- Holds an outer frame 32 mm away from a motor plate, round a clamping bolt, and lines up both with the core behind the plate.
- Datum: the motor plate's outer face and the bolt's axis.
- Motor plate: 6061-T6, 6 mm thick, with a 12 mm hole. Behind it the core has a 12 mm hole 6 mm deep.
- Frame: 6063-T6 (proof stress about 170 MPa), 4 mm thick here, with a 12 mm hole. A steel arm lies on its far side and must be clamped against the frame.
- M8 bolt through everything, tightened to about 17.5 kN.
- A 17 mm crankshaft runs parallel, 20.9 mm from axis to axis.
- Wet and muddy.
- 6,000 a year.

The bolt's 17.5 kN has to pass into aluminium, and that sets the diameter. An 18 mm shoulder round a 12 mm hole bears on 141 mm², or 124 MPa. At 16 mm it would be 88 mm² and 199 MPa, more than the frame's metal stands. 18 mm also stays 3.4 mm clear of the crankshaft.

Each end is turned down to a hollow 11.85 mm dowel, so no separate pins are needed and the parts stack in place before the bolt goes in. The inner dowel is 11 mm long: through the plate and 5 mm into the core, stopping short of the hole's bottom. The outer one is 3.5 mm, half a millimetre less than the frame, so the arm is clamped on the frame and not on the dowel's tip.

It is plain bar work in free-cutting steel, drilled 8.5 mm and zinc plated.

The part in CadQuery (millimetres):

```python
"""Arm spacer. One dowel passes through the motor plate into the core, the other locates the frame."""

import cadquery as cq

LEAD_IN = 0.6
FRAME_Y = 192
FRAME_WEB = 4
DOWEL_D = 11.85
DOWEL_BORE = 8.5
DOWEL_DEPTH = 6
ARM_SPACER_D = 18
MOTOR_Y = 154
MOTOR_PLATE_T = 6

SPACER_Y = MOTOR_Y + MOTOR_PLATE_T
SPACER_L = FRAME_Y - SPACER_Y

SPACER_DOWELS = MOTOR_PLATE_T + DOWEL_DEPTH - 1, FRAME_WEB - 0.5

result = (
    cq.Workplane("XY")
    .circle(ARM_SPACER_D / 2)
    .extrude(SPACER_L)
    .faces("<Z")
    .workplane()
    .circle(DOWEL_D / 2)
    .extrude(SPACER_DOWELS[0])
    .faces(">Z")
    .workplane()
    .circle(DOWEL_D / 2)
    .extrude(SPACER_DOWELS[1])
    .faces("<Z or >Z")
    .edges()
    .chamfer(LEAD_IN)
    .faces(">Z")
    .workplane()
    .hole(DOWEL_BORE)
)
```
